Stone chips must not reach the drain hose of a cutting trough. We need a strainer in front of the drain that the operator lifts out by hand, with wet gloves and without tools.

Heights are from the trough's floor. The drain is a 50 mm hole in the upright end wall, its lowest point level with the floor. The wall is 2 mm thick and 148 mm high. Its upper edge has two notches, 3 mm wide and 8 mm deep, 128 mm apart, central over the drain. A weld bead of up to 5 mm runs along the wall's foot on the inside. Behind the wall, about 2 mm away, a frame tube stands 124 mm high. In front of the wall 140 mm are free.

Chips over 8 mm must be held back. The slurry is abrasive. One per machine, 200 a year.

It has to stand in slurry and come out daily, so it is one piece of 2 mm stainless 304, laser-cut, folded into a U and tumbled to take off sharp edges.

The U is 130 mm wide and stands 60 mm in front of the wall, round the drain. Its two sides pass through the notches and hook down 8 mm behind the wall. The hooks end above the frame tube. The strainer stands on the floor, with 1 mm of air at the notches, so no chips pass under it. The lower corners are cut back for the weld.

Slots 6 mm wide hold back the chips. Nine are open at the floor, like a comb, so the last water runs out. They give 2560 mm², against 1960 mm² for the drain. Nine more above take over when the lower ones clog.

The front rises 22 mm above the wall and has a 70 × 24 mm grip hole.

CAD program (FreeCAD, mm):

```python
"""Strainer. A comb that stands round the drain, and lifts out by its grip"""

import FreeCAD as App
import Part
from FreeCAD import Vector

SHEET = 2
REAR_WALL_H = 150
WALL_NOTCH = (3, 8)
STRAINER, STRAINER_HOOK, STRAINER_GRIP, STRAINER_SLOT, STRAINER_SLOTS = (130, 60, 170), 14, (70, 24), (6, 54), 9


def row(count, pitch):
    return [(k - (count - 1) / 2) * pitch for k in range(count)]


def rounded_block(x, front, back, height, r):
    """A block from -x to x, with its two upright edges at the front rounded."""
    block = Part.makeBox(2 * x, back - front, height, Vector(-x, front, 0))
    edges = [e for e in block.Edges
             if abs(e.CenterOfMass.y - front) < 0.01 and abs(e.CenterOfMass.z - height / 2) < 0.01]
    return block.makeFillet(r, edges)


def slot_cutter(a, b, width):
    """A slot through the front sheet, with its end arcs centred on a and b."""
    r = width / 2
    along = (b - a).normalize()
    side = along.cross(Vector(0, 1, 0)) * r
    tip = along * r
    wire = Part.Wire([
        Part.LineSegment(a + side, b + side).toShape(),
        Part.Arc(b + side, b + tip, b - side).toShape(),
        Part.LineSegment(b - side, a - side).toShape(),
        Part.Arc(a - side, a - tip, a + side).toShape(),
    ])
    return Part.Face(wire).extrude(Vector(0, SHEET, 0))


(w, depth, h), (slot, rise) = STRAINER, STRAINER_SLOT
saddle = REAR_WALL_H - WALL_NOTCH[1] - SHEET + 1

outer = rounded_block(w / 2, -depth, STRAINER_HOOK, h, 2 * SHEET)
inner = rounded_block(w / 2 - SHEET, -depth + SHEET, STRAINER_HOOK + 1, h, SHEET)
strainer = outer.cut(inner)

# hooks, and room for the wall's weld
corners = [(-6, 0), (-1, 5), (-1, saddle), (SHEET + 1, saddle), (SHEET + 2, saddle - WALL_NOTCH[1]),
           (STRAINER_HOOK, saddle - WALL_NOTCH[1]), (STRAINER_HOOK, 0)]
profile = Part.makePolygon([Vector(-w, y, z) for y, z in corners + corners[:1]])
strainer = strainer.cut(Part.Face(profile).extrude(Vector(2 * w, 0, 0)))

cutters = []
for x in row(STRAINER_SLOTS, 2 * slot):
    for z in (rise / 2 - slot, 1.5 * rise):
        reach = (rise - slot) / 2
        cutters.append(slot_cutter(Vector(x, -depth, z - reach), Vector(x, -depth, z + reach), slot))

grip_z = h - STRAINER_GRIP[1]
reach = (STRAINER_GRIP[0] - STRAINER_GRIP[1]) / 2
cutters.append(slot_cutter(Vector(-reach, -depth, grip_z), Vector(reach, -depth, grip_z), STRAINER_GRIP[1]))

result = strainer.cut(cutters).removeSplitter()
Part.show(result)
```
